- Carries the gripper under a picking robot's platform and is turned from above by a cardan joint.
- Datum: the face on which the joint's yoke stands, z = 0.
- Yoke: 10 mm bore, open for 22 mm above the datum; key 3 x 3 x 16 mm centred at z = 11. The joint's centre is at z = 40.
- Bearings: a matched pair, bore 25 mm, from z = -3.5 down to -17.5. A nut M24 x 1, 3 mm high, clamps their inner rings from above.
- The fixed housing ends at z = -19, with a 34 mm opening.
- Gripper: ISO 9409-1-31.5-4-M5, with a 20 mm centring recess and a 5 mm dowel.
- Loads: 6 N m; 150 N at the gripper; in an overrun 2.4 kN straight down at the joint's centre, or 1.8 kN down with 0.65 kN sideways. Low mass matters.
- 150 a year.

The overrun sizes this part. 0.65 kN at 40 mm bends the 10 mm stub at its root with 26 N m, which is 266 MPa, and about 290 MPa where the keyseat weakens it. 6061 would yield there; 7075 has nearly twice the strength, and steel would be almost three times as heavy. It is turned in 7075 and then drilled. The push of 2.4 kN goes from the yoke into the face at z = 0 and through the nut into the bearings; over 2.8 mm of M24 x 1 it shears the thread with only about 16 MPa.

From the top there is a 9.98 mm stub, 22 mm long, with a keyseat and a small root radius of 0.4 mm. Next come the M24 x 1 thread and a relief groove, so that the nut runs down onto the ring. The journal is 25.01 mm, a light press for the bearings, and a 28 mm shoulder carries them.

The flange is 40 mm across and 8 mm thick. It starts at z = -19.5, 0.5 mm under the housing. The four M5 threads and the dowel hole go right through it and run out through the shoulder's rim, which leaves no blind holes to tap.

The part in CadQuery (millimetres):

```python
"""Tool spindle. z = 0 is the face that the lower yoke stands on."""

from math import cos, radians, sin
import cadquery as cq

LEAD_IN, SMALL_LEAD_IN = 0.5, 0.3
PILOT_PLAY = 0.02
KEY_B = 3
KEY_L = 16
KEY_SHAFT = 1.8
BEARINGS_TOP, SPINDLE_BEARING = -3.5, (25, 37, 7)  # 71805
SPINDLE_SEAT_Z = BEARINGS_TOP - 2 * SPINDLE_BEARING[2]
NOSE_LIP_T = 1.5
NOSE_GAP = 0.5
SPINDLE_JOURNAL_D = SPINDLE_BEARING[0] + 0.01  # k5: the inner rings are pressed on
SPINDLE_SHOULDER_D, STUB_ROOT_R = 28, 0.4
SPINDLE_THREAD = 24
SPINDLE_THREAD_L = 3.3
SPINDLE_RELIEF_D = 22.5
SPINDLE_RELIEF_W = 1.5
TOOL_D, TOOL_T, TOOL_PCD, TOOL_PILOT_D, TOOL_PILOT_DEPTH, TOOL_DOWEL_D = 40, 8, 31.5, 20, 5, 5  # ISO 9409-1-31.5-4-M5; the tool's screws may enter 8
TOOL_Z = SPINDLE_SEAT_Z - NOSE_LIP_T - NOSE_GAP - TOOL_T
YOKE_L = 40
SHAFT_D = 10
SHAFT_END, SHAFT_KEY_Z = 18, 29  # from the joint's centre to the stub's end, and to the key's middle


def polar(r, angle):
    return r * cos(radians(angle)), r * sin(radians(angle))


def circle_of(pcd, count, start=0):
    return [polar(pcd / 2, start + k * 360 / count) for k in range(count)]


def keyseat(d, z, length=KEY_L, depth=KEY_SHAFT):
    """The pocket of a parallel key in a round of diameter d about Z, on its -x side."""
    return cq.Workplane("YZ", origin=(depth - d / 2, 0, z)).slot2D(length, KEY_B, 90).extrude(-KEY_B)


STUB_D, STUB_L = SHAFT_D - PILOT_PLAY, YOKE_L - SHAFT_END
SPINDLE_JOURNAL_TOP = -SPINDLE_THREAD_L - SPINDLE_RELIEF_W
TOOL_SCREWS, TOOL_DOWEL = circle_of(TOOL_PCD, 4, 45), polar(TOOL_PCD / 2, 180)

spindle = (
    cq.Workplane("XY", origin=(0, 0, TOOL_Z))
    .circle(TOOL_D / 2).extrude(TOOL_T)
    .faces(">Z").workplane().circle(SPINDLE_SHOULDER_D / 2).extrude(SPINDLE_SEAT_Z - TOOL_Z - TOOL_T)
    .faces(">Z").workplane().circle(SPINDLE_JOURNAL_D / 2).extrude(SPINDLE_JOURNAL_TOP - SPINDLE_SEAT_Z)
    .faces(">Z").edges().chamfer(SMALL_LEAD_IN)
    .faces(">Z").workplane().circle(SPINDLE_RELIEF_D / 2).extrude(SPINDLE_RELIEF_W)
    .faces(">Z").workplane().circle(SPINDLE_THREAD / 2).extrude(SPINDLE_THREAD_L)
    .faces(">Z").edges().chamfer(LEAD_IN)
    .faces(">Z").workplane().circle(STUB_D / 2).extrude(STUB_L)
    .faces(">Z").edges().chamfer(LEAD_IN)
)
spindle = spindle.edges(
    cq.selectors.BoxSelector((-SHAFT_D, -SHAFT_D, -0.1), (SHAFT_D, SHAFT_D, 0.1), boundingbox=True)
).fillet(STUB_ROOT_R)
spindle = spindle.cut(keyseat(SHAFT_D, YOKE_L - SHAFT_KEY_Z))

spindle = (
    spindle.faces("<Z").workplane().hole(TOOL_PILOT_D, TOOL_PILOT_DEPTH)
    .faces("<Z").edges(cq.selectors.RadiusNthSelector(0)).chamfer(LEAD_IN)
)

flange = cq.Workplane("XY", origin=(0, 0, TOOL_Z))
screws = flange.pushPoints(TOOL_SCREWS).circle(5 / 2).extrude(SPINDLE_SEAT_Z - TOOL_Z)  # the holes run out through the shoulder's rim
dowel = flange.pushPoints([TOOL_DOWEL]).circle(TOOL_DOWEL_D / 2).extrude(SPINDLE_SEAT_Z - TOOL_Z)

result = spindle.cut(screws).cut(dowel)
```
